Along the edges of a robot's two ABS bay liners, 8 mm holes through 4 mm of wall are kept for trim that will be fixed later on 5 mm pins or screws. Each hole needs a 5 mm bore with more length than the thin liner offers, and nothing may stand out on the visible bay side. Behind the liner only 5 mm is free before a cover's edge. A robot has 16 such holes, so 320 pieces are needed a year.

The liner alone guides a pin over only 4 mm. A headed bush, put in from behind, doubles that to 8 mm.

I turn it from ABS rod and part it off. ABS on ABS can be joined with solvent, which welds the two without a screw or a second adhesive, and 320 a year don't justify a mould.

The shank is 7.9 mm, which leaves 0.1 mm in the 8 mm hole for the solvent, and its tip narrows to 7.3 mm to find the hole. It is 4 mm long and ends flush with the bay side, except at the four lowest holes, where the liner thickens and it ends about 0.7 mm deeper.

The head is 12 mm across and 4 mm thick. It gives a glued ring 2 mm wide on the liner's back, stops the bush at the right depth and stays 1 mm clear of the cover's edge.

The part in build123d (millimetres):

```python
"""Edge bush."""

from build123d import *

LINER_T = 4
BUSH = (5, 8, 12)


def turned(*profile):
    """A solid about z from (diameter, z) corners."""
    return Solid.revolve(Face(Wire.make_polygon([(d / 2, 0, z) for d, z in profile])), 360, Axis.Z)


def bush_outside(sizes):
    _, seat, head = sizes
    return [(seat - 0.7, -LINER_T), (seat - 0.1, 0.3 - LINER_T), (seat - 0.1, 0), (head, 0)]


sizes = BUSH

bore, _, head = sizes
with BuildPart() as bush:
    add(turned((bore, -LINER_T), *bush_outside(sizes), (head, LINER_T), (bore, LINER_T)))

result = bush.part
```
